Two small servo motors in a robot's arm each drive a toothed belt. We need the plate that carries such a motor in its housing and lets the belt be tensioned.

Datum: the motor's shaft, with x toward the driven pulley.
- Motor: 60 mm square flange, 7 thick, 1.7 kg, with a Ø50 pilot 3 long and four 5.5 mm holes on Ø70 at 45°.
- Housing: two flat pads, 34 long in x and 12 wide, centred at x = 48.5, y = ±42.
- The belt needs the shaft to move 2 mm either way along x.

The belt's pull on the shaft reaches about 400 N. The motor is fitted to the plate first, and both go in together. Closed housing, 0 to 45 °C. 600 plates a year.

A 5 mm plate of S235 is laser cut, which gives the outline and the slots in one go. Only the pilot bore and the threads need a machine tool: the bore is cut at 49.2 and finished to Ø50 H8, so that the shaft stands true to the plate. Zinc plating protects it.

The motor's screws come through its flange, so the plate holds the threads: four M5 on Ø70, with one diameter of engagement in 5 mm.

The body is 64 wide behind the 60 mm flange. Toward the driven pulley it widens to 98, to reach the pads at y = ±42. Each pad gets two slots, at x = 39 and 58, 5.5 wide and 9.5 long. They allow M5 screws ±2 mm along the belt and guide the plate sideways. Two screws on each side also keep the belt's pull from turning it. A washer under each head bridges the slot.

CAD program (build123d, mm):

```python
"""Motor plate. Carries a wrist motor, and slides on four slots to tension its belt."""

import math
from dataclasses import dataclass
from build123d import *

PITCH = {3: 0.5, 4: 0.7, 5: 0.8, 6: 1, 8: 1.25, 10: 1.5, 12: 1.75}
CLEAR = {3: 3.4, 4: 4.5, 5: 5.5, 6: 6.6, 8: 9, 10: 11}
PLATE_T, PLATE_EARS, PLATE_EAR_Y, PLATE_SLIDE = 5, (39, 58), 42, 4


@dataclass(frozen=True)
class Motor:
    """An AC servo motor with brake and encoder. Its face is z = 0, its shaft points to +z and its leads leave toward +x."""
    frame: float
    top_rpm: float
    length: float
    socket: float
    cap: float
    pilot: float
    circle: float
    screw: float
    flange: float
    shaft: float
    shaft_length: float
    key: float
    grams: float
    rating: str


MOTOR_130 = dict(frame=130, top_rpm=4500, cap=38, pilot=110, circle=145, screw=8, flange=14, shaft=22, shaft_length=57, key=6)
MOTOR_60 = dict(frame=60, top_rpm=6000, cap=18, pilot=50, circle=70, screw=5, flange=7, shaft=14, shaft_length=30, key=5)
MOTORS = {
    "J1": Motor(**MOTOR_130, length=165, socket=129, grams=11500, rating="2.5 kW 8 N m 3000 rpm, 24 V brake 12 N m"),
    "J2": Motor(**MOTOR_130, length=196, socket=148, grams=14500, rating="3.3 kW 10.5 N m 3000 rpm, 24 V brake 16 N m"),
    "J3": Motor(**MOTOR_130, length=136, socket=112, grams=8500, rating="1.5 kW 4.8 N m 3000 rpm, 24 V brake 8 N m"),
    "J4": Motor(**MOTOR_60, length=102, socket=71, grams=1700, rating="400 W 1.27 N m 3000 rpm, 24 V brake 1.5 N m"),
    "J5": Motor(**MOTOR_60, length=102, socket=71, grams=1700, rating="400 W 1.27 N m 3000 rpm, 24 V brake 1.5 N m"),
    "J6": Motor(**MOTOR_60, length=80, socket=53, grams=1200, rating="200 W 0.64 N m 3000 rpm, 24 V brake 1.5 N m"),
}
SMALL_MOTOR = MOTORS["J4"]


def polar(r, angle):
    return r * math.cos(math.radians(angle)), r * math.sin(math.radians(angle))


def on_z(z, way=1, x=0, y=0):
    return Plane((x, y, z), x_dir=(1, 0, 0), z_dir=(0, 0, way))


def spots(face, points):
    return [face.location * Pos(x, y) for x, y in points]


def ring(face, circle, count, start=0):
    return spots(face, [polar(circle / 2, start + 360 * k / count) for k in range(count)])


def turned(profile, face=Plane.XY):
    """A solid of revolution about the face's normal, from (radius, height) or (radius, height, corner radius) points."""
    return Solid.revolve(Plane.XZ * rounded(profile), 360, Axis.Z).moved(face.location)


def rounded(points):
    """A closed outline through (x, y) or (x, y, corner radius) points."""
    face = Face(Wire.make_polygon([p[:2] for p in points]))
    for p in points:
        if len(p) > 2:
            face = face.fillet_2d(p[2], [face.vertices().sort_by_distance((*p[:2], 0))[0]])
    return face if face.normal_at().Z > 0 else -face


@dataclass(frozen=True)
class Seat:
    """A round machined face or bore. It rises from its floor; cored is the opening that the blank has there."""
    floor: Plane
    d: float
    deep: float
    cored: float = 0
    lead: float = 0

    def solids(self):
        r = self.d / 2
        mouth = [(r, self.deep - self.lead), (r + self.lead, self.deep)] if self.lead else [(r, self.deep)]
        return [turned([(0, 0), (r, 0), *mouth, (0, self.deep)], self.floor)]


@dataclass(frozen=True)
class Holes:
    """Holes that run down from their places. A blind thread is drilled three pitches deeper, and a dowel's seat 2; sink is a counterbore above the place."""
    places: list
    d: float
    depth: float
    kind: str = "through"  # through, reamed or tapped; with a floor: drilled, dowel (reamed), pin (reamed to its floor) or blind (tapped)
    sink: tuple = ()
    fine: float = 0

    @property
    def pitch(self):
        return self.fine or PITCH[self.d]

    @property
    def drill(self):
        return round(self.d - self.pitch + 0.01, 1) if self.kind in ("tapped", "blind") else self.d - 0.2 * (self.kind in ("reamed", "dowel", "pin"))

    @property
    def drilled(self):
        return self.depth + (3 * self.pitch if self.kind == "blind" else 2 * (self.kind == "dowel"))

    def solids(self):
        top = [(self.d / 2, 0), (self.sink[0] / 2, 0), (self.sink[0] / 2, self.sink[1]), (0, self.sink[1])] if self.sink else [(self.d / 2, 1), (0, 1)]
        tip = [(self.drill / 2, -self.drilled), (self.drill / 2, -self.depth)] if self.drilled > self.depth else []
        hole = turned([(0, -self.drilled), *tip, (self.d / 2, -self.depth), *top])
        return [hole.moved(place) for place in self.places]

    def heads(self, grip=0):
        return [place * Pos(0, 0, grip) for place in self.places]

    def threads(self):
        return [{"male": False, "d": self.d, "pitch": self.pitch, "from": list(p.position), "to": list((p * Pos(0, 0, -self.depth)).position)} for p in self.places]


def machine(*features):
    """Cuts seats and holes from the piece that is being built."""
    for feature in features:
        add(feature.solids(), mode=Mode.SUBTRACT)


def ear_spots():
    return [(x, side * PLATE_EAR_Y) for x in PLATE_EARS for side in (1, -1)]


PLATE_MOTOR_HOLES = Holes(ring(on_z(PLATE_T), SMALL_MOTOR.circle, 4, 45), 5, PLATE_T, "tapped")
PLATE_BORE = Seat(on_z(0), SMALL_MOTOR.pilot, PLATE_T, SMALL_MOTOR.pilot - 0.8)


def motor_plate_blank():
    x0, x1, y = PLATE_EARS[0] - 9, PLATE_EARS[1] + 9, PLATE_EAR_Y + 7
    with BuildPart() as part:
        with BuildSketch():
            add(rounded([(-32, -32, 13), (x0, -32, 2), (x0, -y, 5), (x1, -y, 5), (x1, y, 5), (x0, y, 5), (x0, 32, 2), (-32, 32, 13)]))
            with Locations(*ear_spots()):
                SlotOverall(CLEAR[5] + PLATE_SLIDE, CLEAR[5], mode=Mode.SUBTRACT)
            Circle(PLATE_BORE.cored / 2, mode=Mode.SUBTRACT)
        extrude(amount=PLATE_T)
    return part.part


with BuildPart() as part:
    add(motor_plate_blank())
    machine(PLATE_BORE, PLATE_MOTOR_HOLES)

result = part.part
```
